The spring of a carrier's front wheel stands on a two-legged suspension arm, between the legs, and needs a footing that also ties them together. Take the point under the spring as datum, x outward to the wheel and y backward. The legs are 30 mm square tubes with level tops and edges rounded to 4 mm. One runs along x at y -40; the other crosses x 0 at y 42 and closes in on it by 15 degrees outward. Two 6 mm lugs, 32 mm long in x, are welded on at y ±13.6 and press down with up to 12.8 kN together. The arm's hinge bar ends at x -125, and its outer end plate begins at x 183. Sixty a year are needed, for outdoor use.

A flat plate across both legs carries the spring and stiffens the arm in one piece. It is laser cut from 6 mm S355 and welded on top.

The middles of the lugs lie only 11 and 13 mm from the inner faces of the legs. The tubes' rounded edges don't bear the plate, so it bends over 15 and 17.5 mm. Half the load, 6.4 kN, at 17.5 mm is 112 N m. Spread over about 60 mm of plate, that gives some 310 MPa, below the steel's 355.

The outline follows the legs: about 111 mm wide at the inner end and 62 at the outer. Its long edges lie 9 mm outside the legs' centre lines, which leaves about 6 mm of each tube bare for a fillet weld: 2 mm of flat top and the rounded edge. It runs from x -40 to 145, so it covers the place under the spring, where the arm bends most. The corners are rounded to 6 mm.

CAD program (build123d, mm):

```python
"""Wishbone plate."""

from functools import cache
from math import radians, sin, tan
from build123d import *

LUG_T = 6
ARM_TUBE = 30
ARM_PIVOT_X = 60
FRONT_LEG_Y, REAR_LEG_Y, REAR_LEG_ANGLE, GUSSET_X = -592, -476, 15, (160, 345)
FRONT_DAMPER_X = 200
FRONT_DAMPER_Y = -552


def outline(points, plane=Plane.XY):
    """A flat face through (x, y) corners; a third number rounds that corner."""
    corners, ends = [Vector(*p[:2]) for p in points], []
    for k, p in enumerate(points):
        here = corners[k]
        back, on = (corners[k - 1] - here).normalized(), (corners[(k + 1) % len(points)] - here).normalized()
        radius, half = p[2] if len(p) > 2 else 0, radians(back.get_angle(on)) / 2
        ends.append([here + back * radius / tan(half), here + (back + on).normalized() * radius * (1 / sin(half) - 1), here + on * radius / tan(half)] if radius else [here])
    edges = []
    for end, following in zip(ends, ends[1:] + ends[:1]):
        if len(end) > 1:
            edges.append(Edge.make_three_point_arc(*end))
        if (following[0] - end[-1]).length > 1e-6:
            edges.append(Edge.make_line(end[-1], following[0]))
    return plane * Face(Wire(edges))


def slab(points, t, plane=Plane.XY, mode=Mode.ADD):
    """Extrudes an outline t along the plane's normal."""
    extrude(outline(points, plane), abs(t), dir=plane.z_dir * (1 if t > 0 else -1), mode=mode)


def rear_leg_y(x):
    return REAR_LEG_Y - (x - ARM_PIVOT_X - ARM_TUBE / 2) * tan(radians(REAR_LEG_ANGLE))


@cache
def make_wishbone_plate():
    """Ties the legs together and carries the damper; origin under the damper."""
    inner, outer = GUSSET_X
    corners = [(inner, FRONT_LEG_Y - 9), (outer, FRONT_LEG_Y - 9), (outer, rear_leg_y(outer) + 9), (inner, rear_leg_y(inner) + 9)]
    with BuildPart() as plate:
        slab([(x - FRONT_DAMPER_X, y - FRONT_DAMPER_Y, 6) for x, y in corners], LUG_T, Plane.XY.offset(-LUG_T / 2))
    return plate.part


result = make_wishbone_plate()
```
